A tray holds the gear and belt that drive the main brush of a robot vacuum. Close it, and steady two axles from its open side. Origin: the brush's axis, on the outer face of the tray's floor; z toward the opening.

- Tray rim at z 15.6: the taut outline round circles of radius 11 at (0, 0), 15.6 at (-24.7, 27.5) and 15.6 at (-37, 17). There the tray's inner face lies 1.56 mm inside that outline, and its outer face 0.2 mm.
- Screw bosses, 4.8 mm across, for 2.2 mm thread-forming screws: (-22, -1.2), (-46.5, 9.5), (-3.5, 20).
- At (0, 0) an acetal stub, 4 mm across, turns at 1,150 rpm and ends at z 17.2. Its pulley ends at 14.5. Side load at the torque limit: about 11 N.
- At (-24.7, 27.5) a fixed 2 mm pin ends at z 16.8, with about 12 N. The belt pulley on it ends at 14.5; the belt there is 8.4 mm across and runs from z 8 to 14.

Hair and dust must stay out. 50,000 per year.

An acetal stub turns in this cover, so the cover is its bearing. Nylon, PA6, runs well on acetal, but from dry to room air it grows about 0.6%: 0.4 mm over the lip's 64 mm, where the tray leaves under 0.2 mm in all, and 0.2 mm between the axles. That decides for unfilled PBT, which also runs well on acetal and hardly swells. It is injection moulded with its bore in place: 4.1 mm for the 4 mm stub.

Both axles depend on the cover's position. A lip 1 mm deep fits inside the tray with about 0.1 mm of gap and locates it; the three 2.5 mm screw holes only clamp. The lip is cut away round the screw bosses.

The plate is 1.8 mm thick. Bosses reach in to z 14.8, 0.3 mm from the pulleys, and limit their end play. The one round the pin is 9 mm across, wider than the belt, so the belt can't climb off its pulley. A small boss outside gives the 2.1 mm pin hole its depth: it holds 2 mm of the pin.

The stub's bore ends blind at z 17.6, under an outside boss 6.5 mm across that reaches z 18.6. Right through the plate, it would leave up to 0.1 mm open beside the stub, and fine dust and the ends of hairs would get in. With its pulley against the inner boss, the stub reaches z 17.5 and still clears the bore's end by 0.1 mm.

The stub rubs at π × 4 mm × 1,150/60 s = 0.24 m/s. Its wear over the machine's life is to be tested.

CAD program (build123d, mm):

```python
"""Tray cover."""

import math
from build123d import *

DRAFT = 0.6
SMALL = (4.8, 1.8, 2.5)
PIN_D = 2
LID_T = 1.8
TRAY_H = 15.6
ROLLER_M = 0.6
ROLLER_TEETH = (12, 42)
BELT_W = 6
BELT_Z = 8
BELT_SPAN = 36.8 + 0.15  # its own centres, and what takes up the bearings' play and draws it taut
ROLLER_MOTOR_AT = (-37, 17)
TRAY_SCREWS = [(-22, -1.2), (-46.5, 9.5), (-3.5, 20)]


def disc(d, at=(0, 0)):
    with BuildSketch() as s:
        with Locations(at):
            Circle(d / 2)
    return s.sketch


def hull(*circles):
    """The taut outline round circles (x, y, r), given anticlockwise."""
    ways = [math.atan2(b[1] - a[1], b[0] - a[0]) - math.acos((a[2] - b[2]) / math.dist(a[:2], b[:2])) for a, b in zip(circles, circles[1:] + circles[:1])]
    on = lambda c, way: (c[0] + c[2] * math.cos(way), c[1] + c[2] * math.sin(way))
    with BuildSketch() as s:
        with BuildLine():
            for k, c in enumerate(circles):
                ThreePointArc(on(c, ways[k - 1]), on(c, ways[k - 1] + (ways[k] - ways[k - 1]) % math.tau / 2), on(c, ways[k]))
                Line(on(c, ways[k]), on(circles[(k + 1) % len(circles)], ways[k]))
        make_face()
    return s.sketch


def each(sketch, places):
    """Copies of a sketch at spots or locations."""
    return [sketch.moved(p if isinstance(p, Location) else Location(p)) for p in places]


def faces_of(sketches):
    return [f for s in (sketches if isinstance(sketches, list) else [sketches]) for f in s.faces()]


def drafted(sketches, z0, z1, draft=DRAFT):
    """Sketches drawn from z0 to z1; they narrow toward z1, or widen with a negative draft."""
    solids, way = [], math.copysign(1, z1 - z0)
    for face in faces_of(sketches):
        solid = Solid.extrude(face.moved(Location((0, 0, z0))), (0, 0, z1 - z0))
        if draft:
            sides = [f for f in solid.faces() if abs(f.normal_at().Z) < 0.5]
            solid = solid.draft(sides, Plane((0, 0, z0), z_dir=(0, 0, way)), draft)
        solids.append(solid)
    return solids


def rods(spots, d, z0, z1, draft=DRAFT):
    return drafted(each(disc(d), spots), z0, z1, draft)


def pad(sketches, z0, z1, draft=DRAFT):
    add(drafted(sketches, z0, z1, draft))


def posts(spots, d, z0, z1, draft=DRAFT):
    add(rods(spots, d, z0, z1, draft))


def holes(spots, d, z0, z1, draft=0):
    add(rods(spots, d, z0, z1, draft), mode=Mode.SUBTRACT)


ORIGIN = [(0, 0)]
ROLLER_STEP = ROLLER_M * sum(ROLLER_TEETH) / 2
MOTOR_FAR = math.hypot(*ROLLER_MOTOR_AT)
CLUSTER_WAY = math.degrees(math.atan2(ROLLER_MOTOR_AT[1], ROLLER_MOTOR_AT[0]) - math.acos((BELT_SPAN**2 + MOTOR_FAR**2 - ROLLER_STEP**2) / (2 * BELT_SPAN * MOTOR_FAR)))
CLUSTER_AT = (BELT_SPAN * math.cos(math.radians(CLUSTER_WAY)), BELT_SPAN * math.sin(math.radians(CLUSTER_WAY)))


def tray_plan(inset=0):
    return hull((0, 0, 11 - inset), (*CLUSTER_AT, 15.6 - inset), (*ROLLER_MOTOR_AT, 15.6 - inset))


top = TRAY_H + LID_T
with BuildPart() as cover:
    pad(tray_plan(), TRAY_H, top, 0)
    pad(tray_plan(LID_T - 0.15).cut(tray_plan(LID_T + 1), *each(disc(5.8), TRAY_SCREWS)), TRAY_H, TRAY_H - 1, 0)  # the lip that pilots it in the tray
    holes(TRAY_SCREWS, SMALL[2], TRAY_H, top)
    posts([CLUSTER_AT], 9, TRAY_H, BELT_Z + BELT_W + 0.8, 0)
    posts([CLUSTER_AT], 4.6, top, top + 0.8, 0)
    holes([CLUSTER_AT], PIN_D + 0.1, BELT_Z, top - 0.4)
    posts(ORIGIN, 7.4, TRAY_H, BELT_Z + BELT_W + 0.8, 0)
    posts(ORIGIN, 6.5, top, top + 1.2, 0)  # shuts the stub's bore against hair and dust
    holes(ORIGIN, 4.1, BELT_Z, top + 0.2)

result = cover.part
```
